Each driven wheel of a robotic mower hangs on a fixed axle, which this part carries from the plastic wall of the battery bay; one design should serve left and right, 80,000 a year, in rain and mud. Measured outward from the wall and from the axle's line, four M5 countersunk screws enter the wall, and a 5 mm steel nut plate behind it, 32 mm to either side, 11 mm below and 18 mm above, round a cable grommet 16 mm across; the 12 mm axle begins at 45 mm, has flats above and below, 10 mm apart, from 51 to 87 mm, and a connector 12 mm thick and 26 mm long sits at its inner end. A separate clamp closes the underside up to the axle's middle plane with four M5 screws, and the wheel brings 230 N upward at 146 mm and 12 N m of torque.

The wheel's 230 N at 146 mm makes 34 N m at the wall. It pulls on the lower screws, 38 mm below the flange's upper edge, with about 440 N each, which suits M5. I die-cast the part in A380: stiff, and the flange, half barrel and bosses come in one shot. The inside corners where they meet have a radius of 1.5 to 2 mm, less where room is short: at sharp ones the casting can crack and the die wears early. The casting's drawing gives the same radius for any small corner that the model leaves sharp.

The flange is 5 mm thick at the axle's height, thinning to 4 mm at its upper edge, and 80 mm wide, with countersinks for the screws and a 17 mm hole round the grommet. From it runs a half barrel with a 3 mm wall, 46 mm across near the wall and stepping down to 30 mm near the wheel, with a ridge along its top, from the flange to the first clamp screws, against bending.

Inside, two cross walls and a saddle rest on the axle's upper flat, so the torque goes into the casting by shape and not by friction. Ledges along the joint carry four bosses tapped M5 for the clamp. Each boss runs from the barrel to the ledge's outer edge, so that one radius follows the barrel over ledge and boss without a break: round ones would stand only 2.3 and 0.8 mm off it, where two radii need 3 mm and the die's steel would be a thin blade. The screw pattern is the same on both sides of the middle, so the part turned half round fits the other wheel.

The model, in build123d:

```python
"""Axle housing, as it stands on the right. y runs outward from the robot's middle and z up from the ground: the axle's line lies at x = 0, z = 120, and the wall at y = 78.6 there, leaning outward by 0.6 degrees toward the top."""

import math
from build123d import *

BOTH = (-1, 1)  # left, right


def tan(degrees):
    return math.tan(math.radians(degrees))


def rect(x0, x1, y0, y1):
    return [(x0, y0), (x1, y0), (x1, y1), (x0, y1)]


def block(x0, x1, y0, y1, z0, z1):
    return Solid.make_box(abs(x1 - x0), abs(y1 - y0), abs(z1 - z0), Plane((min(x0, x1), min(y0, y1), min(z0, z1))))


def corners(points, r, inset):
    """The corners of an outline (x, y[, radius]) moved inward by inset: start, middle and end of each rounding, its centre and its angle."""
    if sum(a[0] * b[1] - b[0] * a[1] for a, b in zip(points, [*points[1:], points[0]])) < 0:
        points = points[::-1]
    out = []
    for k, p in enumerate(points):
        a, b, c = (Vector(q[0], q[1]) for q in (points[k - 1], p, points[(k + 1) % len(points)]))
        u, v = (b - a).normalized(), (c - b).normalized()
        n, m, turn = Vector(-u.Y, u.X), Vector(-v.Y, v.X), math.atan2(u.cross(v).Z, u.dot(v))
        radius, way, mitre = p[2] if len(p) > 2 else r, math.copysign(1, turn), (n + m) / (1 + n.dot(m))
        if radius:
            left = way * max(radius - way * inset, 0.4)
            centre = b + mitre * (inset + left)
            out.append((centre - n * left, centre - mitre.normalized() * left, centre - m * left, centre, math.degrees(turn)))
        else:
            out.append((b + mitre * inset,) * 3 + (None, 0))
    return out


def outline(points, r=0, inset=0, z=0):
    """A closed wire through the points, with rounded corners."""
    ring, up, edges = corners(points, r, inset), Vector(0, 0, z), []
    for here, there in zip(ring, [*ring[1:], ring[0]]):
        if here[4]:
            edges.append(Edge.make_three_point_arc(*(p + up for p in here[:3])))
        edges.append(Edge.make_line(here[2] + up, there[0] + up))
    return Wire(edges)


def prism(points, z0, z1, draft=0, r=0, inset=0):
    """An outline at z0, extruded to z1; it narrows by draft on the way."""
    if not draft:
        return Solid.extrude(Face(outline(points, r, inset, z0)), (0, 0, z1 - z0))
    far = inset + abs(z1 - z0) * tan(draft)
    low, high = ([[p + Vector(0, 0, z) for p in c[:3]] + list(c[3:]) for c in corners(points, r, d)] for d, z in ((inset, z0), (far, z1)))
    faces = [Face(outline(points, r, inset, z0)), Face(outline(points, r, far, z1))]
    for k, (a, b) in enumerate(zip(low, high)):
        if a[4] and (a[3] - b[3]).length < 1e-6:
            faces.append(Face.revolve(Edge.make_line(a[0], b[0]), abs(a[4]), Axis(a[3], (0, 0, a[4]))))
        elif a[4]:
            faces.append(Face.make_surface_from_curves(Edge.make_three_point_arc(*a[:3]), Edge.make_three_point_arc(*b[:3])))
        faces.append(Face(Wire.make_polygon([low[k - 1][2], a[0], b[0], high[k - 1][2]])))
    return Solid(Shell(faces))


def profile(points, y0, y1, r=0, inset=0, draft=0):
    """An outline in x and z, extruded from y0 to y1."""
    return prism(points, -y0, -y1, draft, r, inset).transform_shape(Plane.XZ.reverse_transform)


def front(points, x0, x1, r=0, inset=0, draft=0):
    """An outline in y and z, extruded from x0 to x1."""
    return prism(points, x0, x1, draft, r, inset).transform_shape(Plane.YZ.reverse_transform)


def turned(points, at=(0, 0), angle=360):
    """An outline in radius and z (r, z[, corner radius]), revolved about the upright axis through at."""
    return Solid.revolve(Plane.XZ * Face(outline(points)), angle, Axis.Z).translate((*at, 0))


def post(at, d, z0, z1, draft=0):
    """An upright round post or hole, d across at z0; it narrows by draft toward z1."""
    return rod((*at[:2], z0), (0, 0, z1 - z0), d, abs(z1 - z0), draft)


def rod(start, way, d, length, draft=0):
    plane = Plane(start, z_dir=way)
    return Solid.make_cone(d / 2, d / 2 - length * tan(draft), length, plane) if draft else Solid.make_cylinder(d / 2, length, plane)


def rib(a, b, root, tip, thick=2, draft=0.6):
    """A straight rib from a to b that stands on z = root."""
    n = (Vector(*b) - Vector(*a)).normalized().cross(Vector(0, 0, thick / 2))
    return prism([(p[0] + s * n.X, p[1] + s * n.Y) for p, s in ((a, 1), (b, 1), (b, -1), (a, -1))], root, tip, draft)


def common(first, *others):
    for other in others:
        first = first & other
        first = first[0] if isinstance(first, list) and len(first) == 1 else first
    return Compound(list(first)) if isinstance(first, list) else first


def cut(*solids):
    """Takes the solids away from the piece that is being built."""
    add(list(solids), mode=Mode.SUBTRACT)


def sharp_edges(shape):
    """The edges at which two faces meet in a sharp inside corner."""
    faces_at, found = {}, []
    for face in shape.faces():
        for edge in face.edges():
            faces_at.setdefault(edge, []).append(face)
    for edge, faces in faces_at.items():
        if len(faces) == 2:
            a, b = (face.normal_at(edge @ 0.5) for face in faces)
            if a.get_angle(b) > 30 and a.cross(b).dot(edge % 0.5) < 0:
                found.append(edge)
    return found


def rounded(part, r):
    """Rounds the sharp inside corners, the longest first: each together with those that it meets or, failing that, alone; by r or, where that has no room, by less."""
    for spot in [edge @ 0.5 for edge in sorted(sharp_edges(part), key=lambda edge: -edge.length) if edge.length > 2]:
        place, sharp = Vertex(spot.X, spot.Y, spot.Z), sharp_edges(part)
        corner = [edge for edge in sharp if edge.distance_to(place) < 1e-3]  # none, if a neighbour's rounding has run on through it
        met = [edge for edge in sharp if any(edge.distance_to(other) < 1e-3 for other in corner)]
        for edges, share in [(met, 1), (met, 0.9), (met, 0.8), (corner, 1), (corner, 0.9), (corner, 0.8), (corner, 0.6)] if corner else ():
            try:
                new = part.fillet(share * r, edges)
            except Exception:  # no room for this radius
                continue
            if part.volume < new.volume < 1.01 * part.volume:  # an inside rounding adds a little metal
                part = new
                break
    return part


AXLE_Z = 120
FLOOR_Z = 150
BAY = rect(-60, 50, -79, 79)
BAY_DRAFT = 0.6
AXLE_SCREWS = [(s * 32, z) for s in BOTH for z in (109, 138)]  # x, z


def bay_y(z, inset=0):
    return BAY[2][1] - inset - (FLOOR_Z + 10 - z) * tan(BAY_DRAFT)


AXLE_FLATS = (130, 166)
AXLE_FLAT = 5
BARREL = [(23, 76), (23, 112), (19.5, 116), (19.5, 140), (15, 146), (15, 166)]  # radius, y
CLAMP_SCREWS = [(s * x, y) for s in BOTH for x, y in ((27, 124), (21, 157))]
LEDGE = [(-38, 80), (38, 80), (35, 132, 6), (27, 167, 5), (-27, 167, 5), (-35, 132, 6)]
FLANGE_THICK, AXLE_LEAD_HOLE = 5, 17
CORNER_R = 1.5  # inside corners of the casting
STEP_R = 2  # steps of barrel and ledges, rounded in their outlines; it exceeds CORNER_R, so that a rounding can run on through them
AXLE_SEATS = ((AXLE_FLATS[0] + 0.2, AXLE_FLATS[0] + 5), (AXLE_FLATS[1] - 5, AXLE_FLATS[1] - 0.1))


def along_axle(solid):
    return solid.rotate(Axis.X, -90).translate((0, 0, AXLE_Z))


def barrel(inset):
    line = [(r - inset, y - (inset * 0.4 if 0 < k < 5 else 0), STEP_R if 0 < k < 5 else 0) for k, (r, y) in enumerate(BARREL)]
    return along_axle(turned([(0, line[0][1]), *line[:-1], (line[-1][0], line[-1][1] + 1 - 1.5 * inset), (0, line[-1][1] + 1 - 1.5 * inset)]))


def axle_seats(way):
    """Two cross walls with a notch, and between them a saddle that grips the axle's flat; way is 1 above the axle, -1 below."""
    walls = [rib((-25, (a + b) / 2), (25, (a + b) / 2), AXLE_Z + way * 20, AXLE_Z, b - a, 0.6) for a, b in AXLE_SEATS]
    saddle = rib((0, AXLE_SEATS[0][0] + 2), (0, AXLE_SEATS[1][1] - 2), AXLE_Z + way * 20, AXLE_Z + way * AXLE_FLAT, 7.4, 1)
    return [common(wall, barrel(1.5)) for wall in (*walls, saddle)], prism(rect(-6.3, 6.3, 126, 170), AXLE_Z - way, AXLE_Z + way * AXLE_FLAT, 2)


def beyond_barrel():
    """Housing and clamp end at the axle's shoulder, drafted both ways from its middle."""
    y = AXLE_FLATS[1] - 0.1
    return front([(y - 30 * tan(1.5), AXLE_Z - 30), (y, AXLE_Z), (y - 30 * tan(1.5), AXLE_Z + 30), (y + 9, AXLE_Z + 30), (y + 9, AXLE_Z - 30)], -50, 50)


def beside_bay(out):
    return front([(bay_y(90) + out, 90), (bay_y(170) + out, 170), (0, 170), (0, 90)], -70, 70)


def flange_y(z):
    return bay_y(AXLE_Z) + FLANGE_THICK - abs(z - AXLE_Z) * tan(1.6)


def ledges():
    """Both ledges as one piece across the barrel, which the hollow then parts; they rise to a boss at each clamp screw."""
    low, high = AXLE_Z + 3.5, AXLE_Z + 11
    bosses = [p for _, y in CLAMP_SCREWS[2:] for p in ((y - 5.25, low), (y - 4.85, high), (y + 4.85, high), (y + 5.25, low))]
    return common(prism(LEDGE, AXLE_Z, high + 1, 3), front([(70, AXLE_Z - 9), (70, low), *bosses, (180, low), (180, AXLE_Z - 9)], -50, 50, STEP_R))


holes = True

walls, notch = axle_seats(1)
flange = common(profile([(-39.5, 101, 5), (39.5, 101, 5), (40, AXLE_Z), (39.3, 147, 7), (-39.3, 147, 7), (-40, AXLE_Z)], 70, 90), front([(70, 100), *((flange_y(z), z) for z in (100, AXLE_Z, 148)), (70, 148)], -50, 50))
with BuildPart() as hull:
    add([barrel(0), ledges()])
    cut(block(-60, 60, 60, 180, 80, AXLE_Z), beyond_barrel())
with BuildPart() as housing:
    add(rounded(hull.part, CORNER_R))  # ledges and bosses against the barrel, before anything else meets them
    add(common(rib((0, 80), (0, 160), AXLE_Z, 147, 4.5, 1.5), front([(70, 147), (112, 146), (139, 132.5), (139, 100), (70, 100)], -9, 9)))
    cut(barrel(3), block(-60, 60, 60, 180, 80, AXLE_Z))
    add([flange, *walls, common(barrel(1.5), front([(80, AXLE_Z), (flange_y(AXLE_Z), AXLE_Z), (flange_y(AXLE_Z) + 1, 143), (80, 143)], -30, 30))])
    cut(notch, beside_bay(0), beyond_barrel(), *(post(p, 3.9, AXLE_Z, AXLE_Z + 9, 3) for p in CLAMP_SCREWS))
    if holes:
        cut(*(post(p, 5, AXLE_Z - 1, AXLE_Z + 12) for p in CLAMP_SCREWS), *(rod((x, 70, z), (0, 1, 0), d, 16) for x, z, d in [*((x, z, 5.5) for x, z in AXLE_SCREWS), (0, AXLE_Z, AXLE_LEAD_HOLE)]))
        cut(*(rod((x, flange_y(z) + 1, z), (0, -1, 0), 13.2, 5, 45) for x, z in AXLE_SCREWS))

result = rounded(housing.part, CORNER_R)
```
